The rear half of a dancing robot's torso skin; it meets the chest half in the plane of the shoulder axes. Heights count from the hip centres.

- Joint outline, half width at height: 86 at 96, 109 at 135, 126 at 280, 133 at 385 to 410, 111 at 452, 62 at 471.
- M3 threads: height 170, ±83 mm, 58 behind the joint plane; height 440, ±56, 50 behind.
- Clear these: shoulders 81 mm across at 390; waist flange 92; neck 72; handle feet 13 mm thick at ±32, height 440.
- A battery, 150 wide and 160 high from height 150, slides out backward and reaches 92 mm back; fingers need room above it. Under it lies the frame's sill, 148 wide and 8 thick, which reaches 90 mm back.
- A 16 mm stop button with a 24 mm head, at height 385, mounts 82 mm back.
- Two fans at ±28, height 336, blow backward.
- A vest is pulled over it. 300 a year.

The vest and the crew's hands slide over this part, so it is one smooth shell, 2.5 mm thick and up to 99 mm deep. It is moulded in PC-ABS and painted. Everything opens backward, along the mould's draw: walls and windows have 1.5° of draft and the end faces 2°.

Four bosses reach in to the frame's threads, with wells that sink the screw heads under the vest. The battery window is about 154 mm wide and 191 high, which leaves 20 mm above the pack for the fingers and 10 below it for the 8 mm sill.

The stop button sits in a 26 mm well on a 2 mm floor, so that only its head stands out.

Shoulders, waist and neck are half-round notches that the chest half completes, each 1 to 3 mm clear. The same goes for five vents down each side. Six slots behind the fans let the air out.

The part in build123d (millimetres):

```python
"""Back cover. X runs up from the hip centres, Y to the robot's left, and Z backward from the joint plane."""

import math
from bisect import bisect
from dataclasses import dataclass
from itertools import accumulate
from build123d import *

FLANGE_PROUD = 2
CLEARANCE = {2: 2.4, 2.5: 2.9, 3: 3.4, 4: 4.5, 5: 5.5, 6: 6.6}
SHOULDER_Z = 390
SLEEVE_D = 69
MOUNT_DEPTH = 46
MOUNT_FLANGE = 92
SHOULDER_NOSE = 81
PELVIS_TOP = 92
FRAME_HALF, FRAME_FRONT, FRAME_BACK, FRAME_TOP, SIDE_PLATE, DECK = 80, -50, 58, 444, 6, 8
WAIST_FACE = PELVIS_TOP + MOUNT_DEPTH + FLANGE_PROUD
FRAME_FLOOR = WAIST_FACE + 2 + DECK
BATTERY = (150, 78, 160)
FAN_AT = (28, 336)
HANDLE_FOOT_X = 32
STOP_BUTTON_AT = (0, 385)
COVER_WALL = 2.5
TORSO_SCREWS = ((170, FRAME_HALF + SIDE_PLATE / 2), (FRAME_TOP - DECK / 2, 56))  # height and distance from the middle, of the frame's threads


def section(x, y0, y1, z0, z1, n, mid, slope, side):
    """The outline across X at x: y0 to y1 wide at height mid, z0 to z1 high. n: 2 an ellipse, 3 full, 6 nearly square; (above, below) if they differ. Both halves lean in from mid by slope, the draft."""
    y, half, edges = (y0 + y1) / 2, (y1 - y0) / 2, []
    for high, power in zip((z1 - mid, z0 - mid), n if isinstance(n, tuple) else (n, n)):
        if abs(high) < 1e-6:
            edges.append(Edge.make_line((x, y1, mid), (x, y0, mid)))
            continue
        lean = min(slope * abs(high), 0.6 * half)
        turns = [k * math.pi / 400 for k in range(401)]
        rise = [abs(math.sin(t)) ** (2 / power) if 0 < k < 400 else 0 for k, t in enumerate(turns)]
        fine = [Vector(x, y + (half - lean * r) * math.copysign(abs(math.cos(t)) ** (2 / power), math.cos(t)), mid + high * r) for t, r in zip(turns, rise)]
        run = [0, *accumulate((b - a).length for a, b in zip(fine, fine[1:]))]
        spots = [(bisect(run, s := run[-1] * k / 12) - 1, s) for k in range(1, 12)]
        points = [fine[0], *(fine[i] + (fine[i + 1] - fine[i]) * ((s - run[i]) / (run[i + 1] - run[i])) for i, s in spots), fine[-1]]
        ways = [Vector(0, -lean, way * high).normalized() * (run[-1] / 12) for way in (1, -1)]
        edges.append(Edge.make_spline(points, ways, parameters=list(range(13)), scale=False))
    return Wire([edges[side < 0], Edge.make_line((x, y0, mid), (x, y1, mid))] if side else edges)


def rounded(s, depth, how):
    """Rows that close the end s over depth: a "dome", a barrel about "y" or "z" (which narrows at its tip, for draft), or "flat" with an edge of that radius."""
    x, y0, y1, z0, z1, n, mid = s
    y, out = (y0 + y1) / 2, []
    for f in (0.12, 0.2, 0.3, 0.4, 0.5, 0.6, 0.7, 0.8, 0.87, 0.93, 0.97, 0.99, 1):
        fy, fz = {"dome": (f, f), "y": (1, f), "z": (f, 1 - (1 - f) ** 4 * 1.3), "flat": (1, 1)}[how]
        edge = abs(depth) * (1 - f) * (how == "flat")
        out.append((x + depth * (1 - math.sqrt(1 - f * f)), y + (y0 - y) * fy + edge, y + (y1 - y) * fy - edge, mid + (z0 - mid) * fz + edge, mid + (z1 - mid) * fz - edge, n, mid))
    return out


def even(rows):
    """Rows at even steps, on curves that pass through the given ones and never overshoot them: a loft through uneven sections bulges."""
    flat = [(*r[:5], *(r[5] if isinstance(r[5], tuple) else (r[5], r[5])), r[6]) for r in rows]
    steps = [math.hypot(b[0] - a[0], max(abs(v - u) for u, v in zip(a[1:5], b[1:5]))) for a, b in zip(flat, flat[1:])]
    rates = [[(v - u) / h for u, v in zip(a, b)] for a, b, h in zip(flat, flat[1:], steps)]
    slopes = [rates[0], *([2 * p * q / (p + q) if p * q > 0 else 0 for p, q in zip(a, b)] for a, b in zip(rates, rates[1:])), rates[-1]]
    out, count = [], min(max(round(sum(steps) / 15), 20), 40)
    for i in range(count):
        s, k = i * sum(steps) / (count - 1), 0
        while k < len(steps) - 1 and s > steps[k]:
            s, k = s - steps[k], k + 1
        t, h = s / steps[k], steps[k]
        r = [(1 + 2 * t) * (1 - t) ** 2 * a + t * (1 - t) ** 2 * h * p + t * t * (3 - 2 * t) * b + t * t * (t - 1) * h * q for a, b, p, q in zip(flat[k], flat[k + 1], slopes[k], slopes[k + 1])]
        out.append((*r[:5], (r[5], r[6]), r[7]))
    return out


def laid(rows, wall, start, end, past):
    rows = [(*r[:5], r[5] if len(r) > 5 else 2.5, r[6] if len(r) > 6 else (r[3] + r[4]) / 2) for r in rows]
    if wall:
        slope = lambda k, i: (rows[min(k + 1, len(rows) - 1)][i] - rows[max(k - 1, 0)][i]) / (rows[min(k + 1, len(rows) - 1)][0] - rows[max(k - 1, 0)][0])
        rows = [(r[0], *(r[i] + wall * math.hypot(1, slope(k, i)) * (1 if i % 2 else -1) for i in range(1, 5)), *r[5:]) for k, r in enumerate(rows)]
    for way, how in ((1, start), (-1, end)):
        first, rest = (rows[0], rows[1:]) if way > 0 else (rows[-1], rows[-2::-1])
        first = (first[0] + way * (wall if how else -past * bool(wall)), *first[1:])
        rows = ((rounded(first, way * max(how[0] - wall, 1), how[1]) if how else [first]) + rest)[::way]
    return even(rows)


def body(rows, wall=0.0, start=None, end=None, side=0, past=1.0, draft=1.5, lean=0):
    """A smooth solid along X through rows (x, y0, y1, z0, z1, n, mid); n and mid may be left off; mid = z0 (a flat bottom) is for solid bodies with square or dome ends only.
    start, end: (depth, "dome", "y", "z" or "flat") closes that end inside the first or last x, round or with an edge radius, and the next row lies further in than depth; None cuts it square and leaves it open.
    With wall: the room inside, which runs past an open end. side: 1 or -1 gives only what lies above or below mid; a room then reaches 1 past it, so that a half shell is the one less the other. lean: the draft of the end faces."""
    first, last = rows[0][0], rows[-1][0]
    rows = [(*r[:6], r[6] - side * bool(wall)) for r in laid(rows, wall, start, end, past)]
    near = [(rows[max(k - 1, 0)], rows[min(k + 1, len(rows) - 1)]) for k in range(len(rows))]
    steep = [min(math.hypot(1, max(abs(b[1] - a[1]), abs(b[2] - a[2])) / (b[0] - a[0])), 4) for a, b in near]
    tilts = [(Axis((r[0], 0, 0), (0, 1, 0)), lean * (first + last - 2 * r[0]) / (last - first)) for r in rows]
    return Solid.make_loft([section(*r, math.tan(math.radians(draft)) * s, side).rotate(*tilt) for r, s, tilt in zip(rows, steep, tilts)])


@dataclass
class Shell:
    skin: Solid
    room: Solid
    bosses: list  # stand in the room
    openings: list  # seen from outside: windows, wells, holes for the handle's feet
    notches: list  # in the rim, seen from inside


def taper(x, y, z, radius, height=120, draft=1):
    """A round body with draft that widens upward from (x, y, z)."""
    return Solid.make_cone(radius, radius + height * math.tan(math.radians(draft)), height, Plane((x, y, z)))


def screw_wells(seats, radius=3.6, hole=CLEARANCE[3]):
    """Bosses, and the wells in them, for screws that hold a cover on seats (x, y, z) of the link under it."""
    wells = [taper(x, y, z + WELL_FLOOR, radius) + Solid.make_cylinder(hole / 2, WELL_FLOOR, Plane((x, y, z))) for x, y, z in seats]
    return [taper(*at, radius + 1.8) for at in seats], wells


def window(x, y, length, width, radius, floor=3, height=130, draft=1.5):
    """An opening with draft."""
    grow = 2 * height * math.tan(math.radians(draft))
    with BuildPart() as cut:
        for z, more in ((floor, 0), (floor + height, grow)):
            with BuildSketch(Plane.XY.offset(z)), Locations((x, y)):
                RectangleRounded(length + more, width + more, radius + more / 2)
        loft()
    return cut.part


def across(x, radius, y0=-200, y1=200):
    """A round notch whose axis lies in the parting, along Y."""
    return Solid.make_cylinder(radius, y1 - y0, Plane((x, y0, 0), (0, 0, -1), (0, 1, 0)))


def rim_slot(x, width, height):
    """A vent in both rims; the other half's completes it."""
    with BuildPart() as cut:
        with BuildSketch(Plane.XZ) as slot, Locations((x, -1)):
            Trapezoid(width, height + 1, 88.5, align=(Align.CENTER, Align.MIN))
            fillet(slot.vertices().group_by(Axis.Y)[-1], 1)
        extrude(amount=200, both=True)
    return cut.part


def along(x0, x1, radius):
    return Solid.make_cylinder(radius, x1 - x0, Plane((x0, 0, 0), (0, 0, -1), (1, 0, 0)))


def rows_of(table, column=0):
    """Rows for body() from a table of (x, half width, fullness, height, ...)."""
    return [(x, -half, half, -heights[column], heights[column], n, 0) for x, half, n, *heights in table]


def half_shell(rows, wall=COVER_WALL, **ends):
    """The skin, and the room under it."""
    return [body(rows, w, side=1, **ends) for w in (0, wall)]


WELL_FLOOR, END_DRAFT = 2, 2
TORSO = [(96, 86, 3.8, 56, 72), (103, 95, 3.8, 64, 81), (115, 102.5, 3.9, 71, 89), (135, 109, 4, 76, 95), (200, 117, 4, 86, 98), (280, 126, 3.7, 99, 99),
         (340, 132, 3.4, 104, 98), (385, 133, 3.2, 100, 94), (410, 133, 3.2, 92, 88), (435, 126, 3.1, 78, 78), (452, 111, 3, 65, 66), (464, 88, 2.7, 54, 56), (471, 62, 2.4, 46, 47)]
TORSO_ENDS = {"start": (1, "flat"), "end": (1, "flat"), "lean": END_DRAFT}
SIDE_VENTS = range(300, 337, 9)
STOP_BUTTON_Y = 82


def torso_shell(column, depths):
    skin, room = half_shell(rows_of(TORSO, column), **TORSO_ENDS)
    bosses, wells = screw_wells([(z, way * x, depth) for (z, x), depth in zip(TORSO_SCREWS, depths) for way in (1, -1)])
    notches = [across(SHOULDER_Z, SHOULDER_NOSE / 2 + 1), along(80, 110, MOUNT_FLANGE / 2 + 3), along(450, 480, SLEEVE_D / 2 + 2.5)]
    return Shell(skin, room, bosses, wells, notches + [rim_slot(z, 4, 22) for z in SIDE_VENTS])


def back_shell():
    shell = torso_shell(1, (FRAME_BACK, -FRAME_FRONT))
    bosses, wells = screw_wells([(*STOP_BUTTON_AT[::-1], STOP_BUTTON_Y - WELL_FLOOR)], 13, 16.2)
    shell.bosses += bosses
    shell.openings += [*wells, window(FRAME_FLOOR + BATTERY[2] / 2 + 5, 0, BATTERY[2] + 28, BATTERY[0] + 1, 4, 45)]
    shell.openings += [window(FAN_AT[1] + 4 + 9 * k, way * 45, 3, 50, 1.4, 65, 40) for way in (1, -1) for k in range(3)]
    shell.openings += [taper(FRAME_TOP - DECK / 2, way * HANDLE_FOOT_X, 55, 7) for way in (1, -1)]
    return shell


shell = back_shell()

with BuildPart() as hollow:
    add(shell.room)
    for boss in shell.bosses:
        add(boss, mode=Mode.SUBTRACT)
with BuildPart() as part:
    add(shell.skin)
    for cut in (hollow.part, *shell.openings, *shell.notches):
        add(cut, mode=Mode.SUBTRACT)

result = part.part
```
